At the knee of a leg exerciser this part links the calf rail to a pivot screw with a 10 mm shoulder 30 mm long, which also passes through the thigh frame's bearing, 25.2 mm wide with 0.4 mm of play at each side. Taking the pivot as datum, the calf rail, a 30 mm square steel tube, ends 36 mm back with its centre 20 mm up, and the thigh rail, also 30 mm square, ends 22 mm from the pivot and folds under the calf rail until 43° remain between them. Each pivot takes up to 590 N in any direction across it; the machine is used indoors, and 3,000 parts a year are needed.

The thigh rail's path decides the side view. At full fold its upper corner stands about 26 mm behind the pivot and 4 mm below it. The ears' lower edge therefore stays level with the calf rail's underside, 5 mm above the pivot, and only then drops through a hollow of 7 mm radius to the eye of 15 mm radius. That leaves 9 mm.

The piece is a U folded from 2 mm mild steel, 30 mm wide to match both rail and screw shoulder, and 26 mm inside for the bearing and its play. The back closes the rail's end and is welded to it. At that section the ears see about 590 N x 41 mm/600 mm³ = 40 MPa.

The pivot holes are reamed in line to 10.05 mm after folding. Two 4 mm holes in each ear take the welding jig's pins.

The model, in build123d:

```python
"""Knee fork."""

import math
from build123d import *

TUBE = 30
FORK_T = 2
BEND_R = 2
CALF_RAIL = (-417, -36)
CALF_V = 20
KNEE_R = 15


def polar(radius, degrees, about=(0, 0)):
    return (about[0] + radius * math.cos(math.radians(degrees)), about[1] + radius * math.sin(math.radians(degrees)))


def run(nodes, shift=0, closed=False):
    """Straights and arcs round nodes (x, y, radius), as a belt runs round pulleys: a positive radius turns left, 0 is a corner."""
    pairs = list(zip(nodes, nodes[1:] + nodes[:1] if closed else nodes[1:]))
    ways = [math.degrees(math.atan2(b[1] - a[1], b[0] - a[0]) - math.asin((b[2] - a[2]) / math.dist(a[:2], b[:2]))) for a, b in pairs]
    touch = lambda node, way: polar(node[2] - shift, way - 90, node)
    spans = []
    for k, ((a, b), way) in enumerate(zip(pairs, ways)):
        spans.append((touch(a, way), touch(b, way)))
        if b[2] and (closed or k < len(pairs) - 1):
            after = ways[(k + 1) % len(ways)]
            turn = (after - way) % math.copysign(360, b[2])
            spans.append((touch(b, way), touch(b, way + turn / 2), touch(b, after)))
    return spans


def face_of(spans):
    with BuildSketch() as sketch:
        with BuildLine():
            for span in spans:
                Line(*span) if len(span) == 2 else ThreePointArc(*span)
        make_face()
    return sketch.sketch


def outline(*nodes):
    """A closed outline, anticlockwise round its nodes."""
    return face_of(run(list(nodes), closed=True))


def strip(thick, *nodes):
    """The section of a bent strip whose middle line runs round the nodes."""
    left, right = run(list(nodes), thick / 2), run(list(nodes), -thick / 2)
    return face_of([*right, (right[-1][-1], left[-1][-1]), *[span[::-1] for span in left[::-1]], (left[0][0], right[0][0])])


def rounded(*points, closed=False):
    """Nodes for a line through points (x, y, radius of the corner there)."""
    nodes = []
    for k, (x, y, radius) in enumerate(points):
        if not radius:
            nodes.append((x, y, 0))
            continue
        before, after = points[k - 1], points[(k + 1) % len(points)]
        way = math.degrees(math.atan2(y - before[1], x - before[0]))
        turn = (math.degrees(math.atan2(after[1] - y, after[0] - x)) - way + 180) % 360 - 180
        radius = math.copysign(radius, turn)
        nodes.append((*polar(radius / math.cos(math.radians(turn / 2)), way + turn / 2 + 90, (x, y)), radius))
    return nodes


def channel(width, back, tips, thick, bend):
    """A U section, width across its outside in y, from its back to the tips of its legs in x."""
    y, x, r = (width - thick) / 2, back + math.copysign(thick / 2, tips - back), bend + thick / 2
    return strip(thick, *rounded((tips, y, 0), (x, y, r), (x, -y, r), (tips, -y, 0)))


PIVOT_HOLE = 10.05


def fork(width, back, tips, side_view, hole):
    """A folded fork with its pivot at the origin; side_view is the outline of its ears."""
    with BuildPart() as part:
        with BuildSketch():
            add(channel(width, back, tips, FORK_T, BEND_R))
        extrude(amount=2 * TUBE, both=True)
        with BuildSketch(Plane.XZ):
            add(side_view)
            Circle(hole / 2, mode=Mode.SUBTRACT)
        extrude(amount=width, both=True, mode=Mode.INTERSECT)
    return part.part


CALF_LOW, CALF_TOP = CALF_V - TUBE / 2, CALF_V + TUBE / 2
KNEE_CREST = (-9, CALF_TOP)
KNEE_SLANT = math.degrees(math.atan2(-KNEE_CREST[1], -KNEE_CREST[0]) + math.asin(KNEE_R / math.hypot(*KNEE_CREST)))

back = CALF_RAIL[1]
crest = rounded((back, CALF_TOP, 0), (*KNEE_CREST, 12), (*polar(20, KNEE_SLANT, KNEE_CREST), 0))[1]
with BuildSketch() as ear:
    add(outline((back, CALF_TOP, 0), (back, CALF_LOW, 0), (-23, CALF_LOW - 7, -7), (0, 0, KNEE_R), (crest[0], crest[1], 12)))
    with Locations((-24, 15), (-10, 25)):
        Circle(2, mode=Mode.SUBTRACT)  # the welding jig's pins

result = fork(TUBE, back, KNEE_R + 1, ear.sketch, PIVOT_HOLE)
```
